Between a robot's forearm shaft and its wrist we need a hollow length piece, 434 mm from joint face to joint face. Datum: the rear face and the roll axis.

- Rear: the shaft has a 158 mm spigot 6 high, a 10 mm dowel at radius 101, and 12 M12 screws on a 202 circle that come from its side and reach 25 mm in.
- Front: the wrist has a 160 mm bore 7 deep, a 10 mm dowel hole at radius 96, and 12 M12 threads on a 192 circle.
- Far side: a cable reel sits on a flat 85 mm from the axis, centred 205 ahead of the datum, with two M8 screws 180 apart along the axis. Its 15.75 mm hollow spigot passes through the wall.
- Angles: seen from the rear, the far side is on the left; with the reel there, both dowels are on top, each midway between two screws.

A cable bundle 35 mm thick runs inside. The rear joint sees 6.5 kN m of bending in a hard stop, and 2.7 kN m of torque. Coolant splash. Make 1,500 a year.

Bending settles the section. A tube of 164 outside and 140 inside has a modulus of 203,000 mm³, so 6.5 kN m gives 32 MPa and the torque adds 7 MPa of shear. Ductile iron carries that easily. Sand casting round a straight core brings flanges and reel pad in one piece; a welded tube would need both flanges and the pad added.

The rear flange is 30 mm thick and tapped right through. The front flange is 50 thick with clearance holes, so its screws go in from behind, beside the tube. At radius 96 their 18 mm heads pass the tube, which is 84 mm in radius next to the flange, with 3 mm to spare.

Both flanges are turned. The front spigot is 0.12 under its bore. The reel's pad stands only 3 mm proud of the tube, which leaves 15 mm of wall for the M8 threads and a 16 mm hole for the feed.

The model, in FreeCAD:

```python
"""Extension. z runs forward along the roll axis (axis 4 of the robot), with the rear face at z = 655; x points to the far side, y up."""

import math
import FreeCAD as App
import Part
from FreeCAD import Vector

UP, DOWN = Vector(0, 0, 1), Vector(0, 0, -1)
FRONT = Vector(1, 0, 0)
CLEARANCE = {12: 13.5}
PLAY = 0.04  # off a spigot that slides into its seat


def polar(r, angle):
    return r * math.cos(math.radians(angle)), r * math.sin(math.radians(angle))


def ring(pcd, count, start=0, z=0):
    return [Vector(*polar(pcd / 2, start + k * 360 / count), z) for k in range(count)]


def drill(at, way, d, depth):
    """A hole's tool, from its mouth along way."""
    return Part.makeCylinder(d / 2, depth, at, way)


PILOT_DEPTH = 6
TUBE_END = 655
TUBE_PILOT = 158
EXTENSION_D, EXTENSION_FLANGES, WRIST_FACE, WRIST_PILOT = 164, (685, 1039), 1089, 160
EXTENSION_BORE = 140
REEL_Z, REEL_OUT, FEED_D = 860, 85, 16
REEL_AT, REEL_WALL = Vector(REEL_OUT, 0, REEL_Z), REEL_OUT - EXTENSION_BORE / 2
REEL_FOOT = [(-90, 0, 18), (90, 0, 18)]


def turned():
    """The turned body, with all outer corners chamfered."""
    edge = 1
    rear, front = EXTENSION_FLANGES
    end = WRIST_FACE + PILOT_DEPTH
    seat = TUBE_END + PILOT_DEPTH + 1
    tube, collar = EXTENSION_D / 2, EXTENSION_D / 2 + 2
    spigot = (WRIST_PILOT - 3 * PLAY) / 2
    pilot, bore = TUBE_PILOT / 2, EXTENSION_BORE / 2
    outside = [
        (115 - edge, TUBE_END), (115, TUBE_END + edge), (115, rear - edge), (115 - edge, rear),
        (collar, rear), (collar, rear + 8 - edge), (collar - edge, rear + 8),
        (tube, rear + 8), (tube, front - 8),
        (collar - edge, front - 8), (collar, front - 8 + edge), (collar, front),
        (110 - edge, front), (110, front + edge), (110, WRIST_FACE - edge), (110 - edge, WRIST_FACE),
        (spigot, WRIST_FACE), (spigot, end - edge), (spigot - edge, end),
    ]
    inside = [
        (pilot + edge, TUBE_END), (pilot, TUBE_END + edge), (pilot, seat),
        (bore + edge, seat), (bore, seat + edge), (bore, end - edge), (bore + edge, end),
    ]
    points = [Vector(r, 0, z) for r, z in outside + inside[::-1]]
    section = Part.Face(Part.makePolygon(points + points[:1]))
    return section.revolve(Vector(0, 0, 0), UP, 360)


def reel_pad():
    """A pad with round ends, raised along x with 10 degrees of draft."""
    height = 8
    reach, r = REEL_FOOT[1][0], REEL_FOOT[1][2] + 2
    top = r - height * math.tan(math.radians(10))
    points = [Vector(-r, -reach, -height), Vector(r, -reach, -height), Vector(top, -reach, 0), Vector(-top, -reach, 0)]
    middle = Part.Face(Part.makePolygon(points + points[:1])).extrude(Vector(0, 2 * reach, 0))
    bow = Part.makeCone(r, top, height, Vector(0, reach, -height), UP, 180)
    pad = middle.multiFuse([bow, bow.rotated(Vector(0, 0, 0), UP, 180)]).removeSplitter()
    # the pad's length along z, its height along x
    place = App.Placement(REEL_AT, App.Rotation(Vector(1, 1, 1), 120))
    return pad.transformed(place.toMatrix())


TUBE_SCREWS = [drill(p, UP, 12, EXTENSION_FLANGES[0] - TUBE_END) for p in ring(202, 12, 15, TUBE_END)]
WRIST_SCREWS = [drill(p, UP, CLEARANCE[12], WRIST_FACE - EXTENSION_FLANGES[1]) for p in ring(192, 12, 15, EXTENSION_FLANGES[1])]
TUBE_DOWEL = drill(Vector(0, 101, TUBE_END), UP, 10 + 0.05, 15)
WRIST_DOWEL = drill(Vector(0, 96, WRIST_FACE), DOWN, 10, 14)
FEED = drill(REEL_AT, -FRONT, FEED_D, REEL_WALL + 2)
REEL_SCREWS = [drill(REEL_AT + Vector(0, 0, x), -FRONT, 8, REEL_WALL + 1) for x, _, _ in REEL_FOOT]
EXTENSION_HOLES = [*TUBE_SCREWS, TUBE_DOWEL, *WRIST_SCREWS, WRIST_DOWEL, FEED, *REEL_SCREWS]

extension = turned().fuse(reel_pad()).removeSplitter()
extension = extension.cut(EXTENSION_HOLES)

result = extension
Part.show(result)
```
